Closes the electronics case on top of a servo motor while its plugs, switch and lights stay in reach. Datum: front edge, centreline and floor of the case; (back, across), sizes in the same order, mm.

- Case: 91 × 60. Its rim is 15 high at the front and 30.5 high from 21.3 back.
- M3 threads at (5, ±25) and (86, ±25); no head may catch a cable.
- Power socket 8.5 × 27.4 at (7.4, 3.5).
- Signal sockets: 4.5 × 9.6 at (32.5, 14.4) and (41.2, 14.4); 6.3 × 18 at (33.6, 0); 5.4 × 9.6 at (33.2, −14.8), with a catch reaching forward to 28.3.
- Switch 11.7 × 9.8 at (51, 15).
- Four lights from (38, −23.7), pitch 4.75.
- Two cable-tie straps, 6.4 × 3, come up from below at (81.4, −19.5) and (81.4, −5.5).
- IP20: no free opening of 12.5 or more. 10,000 a year.

The rim has two levels, so one strip of sheet bent to a Z closes both and the riser between them. The case has its own side walls, so the lid needs no flanges.

I use 1.5 mm DC01. All openings are pierced flat in a progressive die, then the blank is bent with 1.5 mm inside radii. Steel also lets the tie straps be spot-welded underneath. Powder coating follows.

The signal sockets and the switch share one stepped window. Separate windows would leave no usable metal between the sockets at (32.5, 14.4) and (33.6, 0), which stand only 0.6 mm apart. The window follows the group closely, with a notch for the catch, so the gaps left stay far below 12.5 mm. The power socket has its own window of 9.3 × 30 mm.

The lights show through 3.2 mm holes. Countersinks of 6 mm leave standard M3 heads only 0.15 mm proud. The straps pass through windows of 7.6 × 3.4 mm, which clear their bends.

The part in CadQuery (millimetres):

```python
"""Drive lid."""

import cadquery as cq

BOX_L = 91
BOX_W = 60
BOX_H = 32
SHELF_L = 19.5
SHELF_H = 16.5
LID_T = 1.5
LID_R = 1.5
BOX_CORNER = 1
RIM_H = BOX_H - LID_T
LID_INSET = 5
LID_SINK = 6
LID_HOLE = 3.8
LID_SCREWS = [(x, j * (BOX_W / 2 - LID_INSET), z) for x, z in ((LID_INSET, SHELF_H), (BOX_L - LID_INSET, BOX_H)) for j in (1, -1)]
LOOP_AT, LOOP_PITCH = (81.4, -12.5), 14
LOOPS = [(LOOP_AT[0], LOOP_AT[1] + j * LOOP_PITCH / 2) for j in (1, -1)]
LOOP_L = 6.4
LOOP_W = 3
LOOP_FOOT_R = 0.6
LOOP_WINDOW = (LOOP_L + 2 * LOOP_FOOT_R, LOOP_W + 0.4)
LIGHTS, LIGHT_D = [(38 + 4.75 * k, -23.7) for k in range(4)], 3.2
POWER_AT, POWER_WINDOW = (7.4, 3.5), (9.3, 30)
SIGNAL_WINDOW = [(29.5, 21), (29.5, -12.5), (27.5, -12.5), (27.5, -18), (29.5, -18), (29.5, -20.5), (38, -20.5), (38, 9), (58, 9), (58, 21)]
WINDOW_R = 0.8

outer_r = LID_R + LID_T
lid = (
    cq.Workplane("XZ")
    .moveTo(0, SHELF_H)
    .lineTo(0, SHELF_H - LID_T)
    .lineTo(SHELF_L - LID_R, SHELF_H - LID_T)
    .tangentArcPoint((outer_r, outer_r))
    .lineTo(SHELF_L + LID_T, RIM_H - LID_R)
    .tangentArcPoint((LID_R, LID_R))
    .lineTo(BOX_L, RIM_H)
    .lineTo(BOX_L, BOX_H)
    .lineTo(SHELF_L + outer_r, BOX_H)
    .tangentArcPoint((-outer_r, -outer_r))
    .lineTo(SHELF_L, SHELF_H + LID_R)
    .tangentArcPoint((-LID_R, -LID_R))
    .close()
    .extrude(BOX_W / 2, both=True)
    .edges("|Z")
    .edges("<X or >X")
    .fillet(BOX_CORNER)
)

windows = (
    cq.Sketch()
    .polygon(SIGNAL_WINDOW + SIGNAL_WINDOW[:1])
    .push([POWER_AT])
    .rect(*POWER_WINDOW)
    .push(LOOPS)
    .rect(*LOOP_WINDOW)
    .reset()
    .vertices()
    .fillet(WINDOW_R)
    .reset()
    .push(LIGHTS)
    .circle(LIGHT_D / 2)
    .reset()
)
lid = lid.cut(cq.Workplane("XY").placeSketch(windows).extrude(BOX_H))

result = (
    lid.copyWorkplane(cq.Workplane("XY"))
    .pushPoints(LID_SCREWS)
    .cskHole(LID_HOLE, LID_SINK, 90, depth=LID_T + 1)
)
```
